Both ends of a robot's suspension spring need a seat that centres them and keeps steel off steel. The spring is 28 mm outside, of 2.2 mm wire, presses with 58 N at rest and 84 N at full travel, shortens to 42 mm between its seats, and tilts 6 degrees each way as the arm swings. One M5 screw on the spring's axis holds each seat, in a blind thread 10 mm deep in the arm below or in a 5 mm tapped deck above; 1,200 seats are needed a year, all alike.

Acetal slides quietly against the moving coil end and needs no grease, and a round part of this size comes straight off the bar. I turn it from rod.

The flange is 30 mm across and 4 mm thick, 1 mm wider than the spring all round. A 22 mm spigot enters the coil's 23.6 mm bore with 0.8 mm to spare on each side, so the coil can tilt without binding, and a 2 mm chamfer leads it on.

The seat is 12 mm high with a plain 5.5 mm bore. A stock M5 x 20 screw then reaches 8 mm beyond it: short of the blind thread's end, and right through the deck. With 5 mm screw heads, the two seats fill 26 of the 42 mm left at full travel, so they never meet.

The model, in FreeCAD:

```python
"""Spring seat."""

import FreeCAD as App
import Part
from FreeCAD import Vector

CLEAR = {3: 3.4, 4: 4.5, 5: 5.5, 6: 6.6, 8: 9}  # clearance holes
SPRING_D = 28
SEAT_T = 4
SEAT_H = 12
CHAMFER = 2

flange, spigot = SPRING_D + 2, SPRING_D - 6

spring_seat = Part.makeCylinder(flange / 2, SEAT_T).multiFuse([
    Part.makeCylinder(spigot / 2, SEAT_H - CHAMFER - SEAT_T, Vector(0, 0, SEAT_T)),
    Part.makeCone(spigot / 2, spigot / 2 - CHAMFER, CHAMFER, Vector(0, 0, SEAT_H - CHAMFER)),
])
spring_seat = spring_seat.cut(Part.makeCylinder(CLEAR[5] / 2, SEAT_H)).removeSplitter()

result = spring_seat
Part.show(result)
```
